On top of the quadcopter is its only control, a push button that should look like bright metal. It works a switch deep inside the body.

Heights are from the ground, on the button's own axis. It sits in a round crater, 14.6 mm across, with its rim at z 33.5 and its floor at z 30.1. Below the floor a guide bore runs to z 24.05, narrowing from 4.2 to 4.1 mm. A soft cap with a 3.4 mm bore is pushed onto the button from inside; its solid end fills z 15.75 to 18.25 and rests on the switch. The switch needs 3 N. Pressed, the button may go down 0.9 mm and must then stop against the shell, because children will lean on it with 30 N. It mustn't stick, even with a scar from moulding on its edge. We need 100,000 a year.

The 30 N has to bypass the switch, so the button is a hollow dome with a skirt. The skirt's foot stands at z 31 and lands on the crater's floor after 0.9 mm, at a pressure of about 0.7 MPa.

Only one surface should guide. The stem does that: it is 4 mm at the top and tapers a quarter degree a side, which leaves about 0.2 mm of play in the bore. Half a degree would leave 0.3 mm, and as a cross with thin arms shifts furthest between its edges, the skirt's paint could then touch the crater's rim. The skirt is 13.8 mm across and stands 0.4 mm clear of the crater. Shifted and tilted within the stem's play, its foot comes about 0.2 mm nearer, so the gate's scar must be trimmed to 0.1 mm at most; then neither it nor the paint can touch.

The stem is a cross with round edges, its arms 0.65 mm thick at the top and 0.5 at the end. A solid 4 mm stem would be far thicker than the 1.1 mm dome and would sink on the visible face. A cross with arms of 1.4 mm would sink there too: they would be thicker than the dome, and should be at most 60% of it, or 0.65 mm. So they have that at the top, with a quarter degree of draft a side, which leaves 0.5 mm at the end and is still ample for working the switch. The stem ends at z 18.25, where the soft cap's solid end begins.

ABS moulds cleanly and takes paint, so it is injection moulded, parted under the skirt and sprayed silver.

The model, in FreeCAD:

```python
"""Button."""

import math

import FreeCAD as App
import Part
from FreeCAD import Vector

WALL = 1.1
RIB = 0.95
HINGE_Z = 10.5
CHANNEL = 3.2
CONE_TOP = 33.5
CRATER_R = 7.3
BUTTON_TOP = 36.3
SKIRT_Z = 31
STEM_D = 4
TIP_PAD = 2.5
BUTTON_GAP = 0.4  # the stem guides the button; its skirt clears the crater with its paint and its gate's scar
FRAME_Z = HINGE_Z + CHANNEL / 2
BOARD_Z, BOARD_T = FRAME_Z + RIB, 0.8
BOARD_TOP = BOARD_Z + BOARD_T
SWITCH_H = 1.4
STEM_H = 0.5
TIP_Z = BOARD_TOP + SWITCH_H + STEM_H


def rectangle(x0, x1, y0, y1, z):
    return Part.makePolygon([Vector(x0, y0, z), Vector(x1, y0, z), Vector(x1, y1, z), Vector(x0, y1, z), Vector(x0, y0, z)])


def prism(x, y, z0, z1, draft):
    """A bar, 2x by 2y at z0, drawn up or down to z1 and narrowing on the way."""
    inset = abs(z1 - z0) * math.tan(math.radians(draft))
    return Part.makeLoft([rectangle(-x, x, -y, y, z0), rectangle(-x + inset, x - inset, -y + inset, y - inset, z1)], True, True)


def peg(d, z0, z1, draft):
    """A round boss or core pin, d across at z0 and narrowing toward z1."""
    height = abs(z1 - z0)
    return Part.makeCone(d / 2, d / 2 - height * math.tan(math.radians(draft)), height, Vector(0, 0, z0), Vector(0, 0, z1 - z0))


def make_button():
    r, end = CRATER_R - BUTTON_GAP, TIP_Z + TIP_PAD
    origin, z_axis = Vector(0, 0, 0), Vector(0, 0, 1)

    # a cross with round edges; its arms are at most 60% of the dome's thickness, against sink marks
    bar = prism(STEM_D, 0.325, BUTTON_TOP - 0.8, end, 0.25)
    cross = bar.fuse(bar.rotated(origin, z_axis, 90)).removeSplitter()
    # the cone's seam lies between the arms
    stem = cross.common(peg(STEM_D, BUTTON_TOP - 0.8, end, 0.25).rotated(origin, z_axis, 45))

    outer_top = Vector(r - 0.04, 0, CONE_TOP + 0.2)
    inner_top = Vector(r - WALL - 0.04, 0, CONE_TOP - 0.3)
    outer_apex = Vector(0, 0, BUTTON_TOP)
    inner_apex = Vector(0, 0, BUTTON_TOP - WALL)

    # the dome's inside rises 0.45 above its chord
    chord = inner_apex - inner_top
    inner_mid = (inner_top + inner_apex) * 0.5 + Vector(chord.z, 0, -chord.x).normalize() * 0.45

    # the dome's outside is level at the apex
    drop = outer_apex.z - outer_top.z
    dome_r = (outer_top.x**2 + drop**2) / (2 * drop)
    half = math.atan2(drop, outer_top.x)
    outer_mid = Vector(dome_r * math.sin(half), 0, BUTTON_TOP - dome_r * (1 - math.cos(half)))

    skirt_out = Vector(r, 0, SKIRT_Z)
    skirt_in = Vector(r - WALL, 0, SKIRT_Z)
    profile = Part.Wire([
        Part.LineSegment(outer_top, skirt_out).toShape(),
        Part.LineSegment(skirt_out, skirt_in).toShape(),
        Part.LineSegment(skirt_in, inner_top).toShape(),
        Part.Arc(inner_top, inner_mid, inner_apex).toShape(),
        Part.LineSegment(inner_apex, outer_apex).toShape(),
        Part.Arc(outer_apex, outer_mid, outer_top).toShape(),
    ])
    button = Part.Face(profile).revolve(origin, z_axis, 360)
    return button.fuse(stem)


result = make_button()
Part.show(result)
```
